This is the body of a hand-cranked wax mill, and it also holds the soapy water. Heights are from the bench, lengths from mid-length.

- Bearing blocks, two stacked at each end: 59.92 mm wide, 36 mm long, centred at ±181.4 mm, dropped in from above. The lower axis is at 85 mm and the block's foot is 36.6 mm below it. A 10 mm pin stands 6.5 mm out of each block side at axis height, mid-length. It carries end thrust while the block rises and rocks.
- Caps: seated at 209 mm over the blocks, with M6 × 25 bolts 90 mm apart that reach 13.5 mm below the seat.
- The 86 mm lower roller, 197 mm long, must dip in the water.
- Drain plug: R1/4.

Each end sees 1 kN up on its cap and 1 kN down under the lower block. Gears start at −203 and +205 mm. The bench is 300 mm wide. Splashes are constant. We need 600 a year.

One iron sand casting makes trough, uprights and feet together. 600 a year pays for the pattern, and machining is kept to the soles, slots, cap seats and holes.

- **Slots:** 60 mm wide, which leaves the blocks 0.08 mm. They are open at the top, with floors at 48.4 mm to put the lower axis at 85 mm.
- **Pin grooves:** 10.05 mm wide in each flank. They stop the pins lengthwise and leave them free to rise.
- **Uprights:** 118 mm wide and 30 mm thick at the top, so there is metal for the bolt threads outside the grooves. The threads are 17 mm deep for the 13.5 mm reach.
- **Trough:** the floor is at 11 mm and the rim at 48 mm. The roller's underside is at 42 mm, so a nearly full trough wets it. Walls are about 8 mm and drafted.
- **Drain:** its bore starts about 1 mm above the trough floor, so little water stays behind.
- **Feet:** 249 mm across, with 9 mm holes for M8 bolts.

CAD program (CadQuery, mm):

```python
"""Frame."""

import cadquery as cq
from math import radians, tan

ROLLER_D = 86
FACET_DEPTH = 0.8
CELL_FLOOR = 0.2
LIFT = 2
LOWER_Z = 85
UPPER_Z = LOWER_Z + ROLLER_D - FACET_DEPTH + CELL_FLOOR
FRAME_L, BASE_W, BASE_Z, SHOULDER_Z, TOP_Z = 400, 198, 4, 54, 209
UPRIGHT_W, UPRIGHT_T, UPRIGHT_R, UPRIGHT_TAPER, FLARE_R = 118, 30, 11, 1.5, 22
TROUGH_W, TROUGH_WALL, FLOOR_Z, RIM_Z, CAST_R = 186, 8, 11, 48, 4
FEET_W, FOOT_W, FOOT_L, FOOT_Z = 249, 31, 26, 22
FOOT_HOLES, FOOT_HOLE_D = (224, 375), 9
DRAIN_D, DRAIN_Z = 13.5, 18
DRAIN_BORE, DRAIN_TAP_DEPTH, PLUG_SUNK = 11.8, 14, 6  # G1/4 port
PLUG_D = 13.157
SLOT_W, SLOT_R = 60, 9
PAD_W, PAD_H = 84, 3  # round the slot on each inner face
GUIDE_W, GUIDE_T, GUIDE_R, GUIDE_RISE = 74, 10.05, 21, 6  # grooves in the slot's flanks for the blocks' dowels
DRAFT, STOCK = 1, 2.5
LEAN = (TOP_Z - BASE_Z) * tan(radians(DRAFT))
UPRIGHT_Y, END_WALL_T = FRAME_L / 2 - LEAN - UPRIGHT_T / 2, UPRIGHT_T + 2 * LEAN
BLEND_R = 2
CAP_BOLT_X = 45
CAP_TAP_DEPTH, CAP_DRILL_DEPTH = 17, 22
BLOCK_OUT = TOP_Z - UPPER_Z - LIFT  # from a block's bore to its foot; the upper block is the same piece turned over, and its cap stops it after LIFT
SLOT_Z = LOWER_Z - BLOCK_OUT


def rounded_rect(width, length, radius):
    return cq.Sketch().rect(width, length).vertices().fillet(radius)


def end_wall_casting():
    top = TOP_Z + STOCK
    waist = UPRIGHT_W / 2 + (TOP_Z - SHOULDER_Z) * tan(radians(UPRIGHT_TAPER))
    side = [(BASE_W / 2, BASE_Z), (BASE_W / 2 - (SHOULDER_Z - BASE_Z) * tan(radians(DRAFT)), SHOULDER_Z),
            (waist, SHOULDER_Z), (UPRIGHT_W / 2, top)]
    foot_y = END_WALL_T / 2
    top_y = foot_y - (top - BASE_Z) * tan(radians(DRAFT))
    drafted = (
        cq.Workplane("YZ", origin=(-BASE_W, 0, 0))
        .polyline([(-foot_y, BASE_Z), (foot_y, BASE_Z), (top_y, top), (-top_y, top)]).close()
        .extrude(2 * BASE_W)
    )
    wall = (
        cq.Workplane("XZ", origin=(0, END_WALL_T, 0))
        .polyline(side + [(-x, z) for x, z in side[::-1]]).close()
        .extrude(2 * END_WALL_T)
        .edges("|Y").filter(lambda e: abs(abs(e.Center().x) - waist) < 0.01).fillet(FLARE_R)
        .intersect(drafted)
    )
    wall = (
        wall.faces("<Y or >Y").edges()
        .filter(lambda e: SHOULDER_Z - 1 < e.Center().z < TOP_Z).fillet(UPRIGHT_R)
    )
    wall = (
        wall.faces("<X or >X").edges()
        .filter(lambda e: e.Center().z > BASE_Z + 1).fillet(CAST_R)
    )
    pad = (
        cq.Workplane("XY", origin=(0, -PAD_H - END_WALL_T / 4, BASE_Z))
        .placeSketch(rounded_rect(PAD_W + 2 * LEAN, END_WALL_T / 2, PAD_H + LEAN))
        .extrude(top - BASE_Z, taper=DRAFT)
    )
    slot = (
        cq.Workplane("XZ", origin=(0, END_WALL_T, SLOT_Z + STOCK + top / 2))
        .placeSketch(cq.Sketch().trapezoid(SLOT_W - 4 * STOCK, top, 90 + DRAFT).vertices().fillet(CAST_R))
        .extrude(2 * END_WALL_T)
    )
    return wall.union(pad).cut(slot)


def frame_casting():
    """The frame as it leaves the sand, with stock under the feet, in the slots and on the cap seats."""
    basin_w, basin_l = TROUGH_W - 2 * TROUGH_WALL - 2, FRAME_L - 2 * END_WALL_T - 2
    spread = RIM_Z * tan(radians(DRAFT))
    basin = (
        cq.Workplane("XY", origin=(0, 0, FLOOR_Z))
        .placeSketch(
            rounded_rect(basin_w, basin_l, 2 * CAST_R),
            rounded_rect(basin_w + 2 * spread, basin_l + 2 * spread, 2 * CAST_R + spread)
            .moved(cq.Location(cq.Vector(0, 0, RIM_Z))),
        )
        .loft()
        .faces("<Z").edges().fillet(CAST_R)
    )
    casting = (
        cq.Workplane("XY", origin=(0, 0, BASE_Z))
        .rect(TROUGH_W, 2 * UPRIGHT_Y)
        .extrude(RIM_Z - BASE_Z, taper=DRAFT)
        .cut(basin)
    )
    casting = casting.faces(">Z").edges("<X or >X").fillet(CAST_R / 2)

    end_wall = end_wall_casting().translate((0, UPRIGHT_Y, 0))
    casting = casting.union(end_wall).union(end_wall.rotate((0, 0, 0), (0, 0, 1), 180))

    def feet(height):
        return (
            cq.Workplane("XY", origin=(0, 0, BASE_Z))
            .rarray(FEET_W - FOOT_W, FRAME_L - FOOT_L, 2, 2)
            .rect(FOOT_W, FOOT_L)
            .extrude(height, taper=DRAFT)
        )

    casting = casting.union(feet(FOOT_Z - BASE_Z))
    casting = (
        casting.edges("|Y")
        .filter(lambda e: abs(e.Center().z - FOOT_Z) < 0.01 and abs(e.Center().x) < BASE_W / 2)
        .fillet(BLEND_R)
    )
    return casting.union(feet(BASE_Z + STOCK).mirror("XY", (0, 0, BASE_Z)))


frame = frame_casting().intersect(
    cq.Workplane("XY").box(2 * FRAME_L, 2 * FRAME_L, TOP_Z, centered=(True, True, False))
)

slot = (
    cq.Workplane("XY", origin=(0, 0, SLOT_Z))
    .box(SLOT_W, 2 * FRAME_L, TOP_Z, centered=(True, True, False))
    .edges("|Y").fillet(SLOT_R)
)
frame = frame.cut(slot)

guide = (
    cq.Workplane("XY", origin=(0, 0, SLOT_Z + GUIDE_RISE))
    .box(GUIDE_W, GUIDE_T, TOP_Z, centered=(True, True, False))
    .edges("|Y").fillet(GUIDE_R)
)
for y in (-UPRIGHT_Y, UPRIGHT_Y):
    frame = frame.cut(guide.translate((0, y, 0)))

for d, depth in ((DRAIN_D, PLUG_SUNK), (PLUG_D, PLUG_SUNK + DRAIN_TAP_DEPTH), (DRAIN_BORE, END_WALL_T + 2 * CAST_R)):
    frame = frame.cut(
        cq.Workplane("XZ", origin=(0, -FRAME_L / 2, DRAIN_Z)).circle(d / 2).extrude(-depth)
    )

frame = (
    frame.copyWorkplane(cq.Workplane("XY", origin=(0, 0, FOOT_Z)))
    .rarray(*FOOT_HOLES, 2, 2)
    .hole(FOOT_HOLE_D, FOOT_Z)
)
for d, depth in ((6, CAP_TAP_DEPTH), (5, CAP_DRILL_DEPTH)):  # M6
    frame = (
        frame.copyWorkplane(cq.Workplane("XY", origin=(0, 0, TOP_Z)))
        .rarray(2 * CAP_BOLT_X, 2 * UPRIGHT_Y, 2, 2)
        .hole(d, depth)
    )

result = frame
```
